This poppet holds a hydraulic load on a metal seat and also opens as a check valve. Positions are z, outward from the cartridge's shoulder.

1. Seat: a 7.2 mm edge in a hard piston at z -31, closed from the inner side by 210 bar.
2. Guide: a 4 mm bore in the piston, z -20.1 to -13.6. Between seat and guide is a 6.8 mm throat that must keep 28 mm² free for flow.
3. Opening: 1.6 mm inward. The surrounding bore is 12.7 mm, and the cavity's floor is at z -36.5.
4. A snap ring for a 4 mm shaft, 0.8 mm wire, centred at z 11.6, holds a spring retainer; up to 1.2 kN outward.
5. A fixed stop at z 13.7 must catch the stem after 0.7 mm of outward travel.
6. One million openings in oil, almost no leakage. Yearly need: 4,000.

A tight seat needs face and guide on one axis, so head and stem are one piece. It is turned against a centre and case-hardened, then face, stem and tip are ground together. Free-cutting steel keeps the turning cheap.

The head is 7.9 mm, overlapping the seat edge by 0.35 mm all round, with a 120° cone that centres itself. The stem runs at 3.95 mm in its guide. Through the throat it is waisted to 3 mm, which leaves 36.3 - 7.1 = 29 mm².

Pressure on the seat area gives 40.7 × 21 = 855 N, or 121 N/mm² in the waist. The snap ring's groove, 3.2 mm across, carries the same force: 855 / 8.04 = 106 N/mm². The retainer's load enters at the groove's outer flank and adds to it only from there to the stop: about 2,055 N, or 2,055 / 8.8 = 233 N/mm² on the tip's 3.35 mm flat. The groove is round-bottomed to suit the wire ring and spare the stem a sharp notch. The stem ends at z 13, which gives the 0.7 mm gap.

The model, in build123d:

```python
"""Poppet."""

from math import radians, tan
from build123d import *

POINT = 140
GUIDE_PLAY = 0.05
HEX_D = 25
SEAT_D = 7.2
SEAT_Z = -31
FACE_ANGLE = 120
THROAT_Z = -20.6
GUIDE_D = 4
HEAD_D, HEAD_Z, STEM_WAIST_D, STEM_TOP = 7.9, -33, 3, 13
RING_Z = 11.6
RING_GROOVE_D = 3.2
RING_GROOVE_R = 0.5


def cone(d, angle=POINT):
    """Height of a cone of that diameter and included angle."""
    return d / 2 / tan(radians(angle / 2))


STEM_D = GUIDE_D - GUIDE_PLAY
POPPET_FACE = [(d, SEAT_Z + cone(SEAT_D - d, FACE_ANGLE)) for d in (HEAD_D, STEM_D)]
POPPET = [(HEAD_D - 1.2, HEAD_Z), (HEAD_D, HEAD_Z + 0.6), *POPPET_FACE, (STEM_D, STEM_TOP - 0.4), (STEM_D - 0.6, STEM_TOP)]
STEM_WAIST = (STEM_WAIST_D, POPPET_FACE[1][1], THROAT_Z)


def section(outline):
    """Half section between a turned outline and the axis."""
    with BuildSketch(Plane.XZ) as half:
        Polygon((0, outline[0][1]), *[(d / 2, z) for d, z in outline], (0, outline[-1][1]), align=None)
    return half.sketch


def band(d, z0, z1, to_d=HEX_D):
    """Half section of a groove or ring between two diameters."""
    with BuildSketch(Plane.XZ) as half:
        with Locations(((d + to_d) / 4, (z0 + z1) / 2)):
            Rectangle(abs(to_d - d) / 2, z1 - z0)
    return half.sketch


with BuildPart() as poppet:
    revolve(section(POPPET), Axis.Z)
    revolve(band(*STEM_WAIST), Axis.Z, mode=Mode.SUBTRACT)
    with Locations((0, 0, RING_Z)):
        Torus(RING_GROOVE_D / 2 + RING_GROOVE_R, RING_GROOVE_R, mode=Mode.SUBTRACT)

result = poppet.part
```
